Eighty of these a year carry drive from a toy car's axle to its removable wheel. Datum: outer face of the outer wheel bearing, x outward.

- Axle: 4 mm to x 3, then M3. A 1.5 x 7 mm cross pin passes through it at x 1.3.
- Bearing: inner ring 5.3 mm outside, outer ring 8 mm. Only the inner ring turns with the axle.
- Wheel: nylon, with a hexagonal socket 8.2 mm across flats, from x 0.6 to its floor at x 3.2.
- A hand-tightened M3 nut presses the wheel inward with up to 300 N. The bearing must not carry that force.
- Drive torque: up to 0.185 N m, both ways.
- Pupils change wheels often; the part stays on the axle.

The clamp force decides the material. It lands on the round cross pin along 2 x 1.5 = 3.0 mm. In 6061-T6, at 275 MPa, the pin beds in until its track is 300 / (3.0 x 275) = 0.36 mm wide, about 0.02 mm deep. Nylon, at 48 MPa, would need 2.1 mm, more than the pin's width.

The part comes from 8 mm hexagonal aluminium bar, so the drive faces need no cutting. A lathe turns the boss and bore and reams the bore's narrow end, the slot is milled while the piece is still on its bar, and then it is parted off. The bore is plugged for anodising, which would alter its fit.

The slot is 1.6 mm wide and ends level with the pin's outer side. The hexagon therefore seats on the pin, and 0.1 mm stays free at the bearing. A boss of 5.3 mm diameter and 0.5 mm length faces the bearing, so any touch is on the inner ring alone.

The hexagon is 2.6 mm long and fills the wheel's socket. A 4.1 mm bore right through would slide over the axle by hand, and off as easily: the slot is open toward the bearing, so with the wheel off nothing would keep the part on the axle. Beyond the pin the bore therefore narrows to 3.97 mm, a press fit.

The reamed hole comes out at 3.970 to 3.978 mm. The axle's designer is asked for 3.992 to 4.000 mm (h6) there, with an end chamfer of at most 0.3 mm, which leaves 0.65 mm of full contact. The hole is then at least 0.014 mm too small and presses on the axle with about 109 MPa. At a friction of 0.15 it holds with 0.15 x 109 x 3.14 x 4 x 0.65 = 133 N, far more than a loosely fitting wheel pulls as it comes off. Against turning that gives 133 x 0.002 = 0.27 N m, so the drive torque doesn't work it loose.

The pin enters the slot before the narrow end reaches the axle, and so lines the part up. An M3 nut over three washers then draws it on until it seats on the pin. The nut pulls on the axle itself, so the bearing carries none of that force.

CAD program (FreeCAD, mm):

```python
"""Wheel hex. The axle lies along z, outward; the brief's x 0, the bearing's outer face, is at z 12."""

import math

import FreeCAD as App
import Part
from FreeCAD import Vector

DRIVE_PIN_D = 1.5
AXLE_PIN = 13.3
HEX_AF = 8
HEX_FROM = 12.1
HEX_TO = 15.2
HEX_BOSS, HEX_BORE, HEX_SLOT = (5.3, 0.5), 4.1, 1.6
HEX_GRIP = 3.97  # reamed, +0.008; a press fit on the 4 mm axle


def hexagon(across_flats, z):
    r = across_flats / 2 / math.cos(math.radians(30))
    angles = [math.radians(60 * i) for i in range(6)]
    points = [Vector(r * math.cos(a), r * math.sin(a), z) for a in angles]
    return Part.Face(Part.makePolygon(points + points[:1]))


def block(x, y, z):
    """A box between two values on each axis."""
    return Part.makeBox(x[1] - x[0], y[1] - y[0], z[1] - z[0], Vector(x[0], y[0], z[0]))


def rod(d, start, end):
    """A round boss or hole along z."""
    return Part.makeCylinder(d / 2, end - start, Vector(0, 0, start))


def both(half):
    return -half, half


hex_start = HEX_FROM + HEX_BOSS[1]
hub = hexagon(HEX_AF, hex_start).extrude(Vector(0, 0, HEX_TO - hex_start))
hub = hub.fuse(rod(HEX_BOSS[0], HEX_FROM, HEX_TO)).removeSplitter()
hub = hub.cut(rod(HEX_BORE, HEX_FROM, AXLE_PIN + DRIVE_PIN_D / 2))
hub = hub.cut(rod(HEX_GRIP, HEX_FROM, HEX_TO))  # beyond the pin it keeps the part on the axle
hub = hub.cut(block(both(HEX_AF), both(HEX_SLOT / 2), (HEX_FROM, AXLE_PIN + DRIVE_PIN_D / 2)))

result = hub.removeSplitter()
Part.show(result)
```
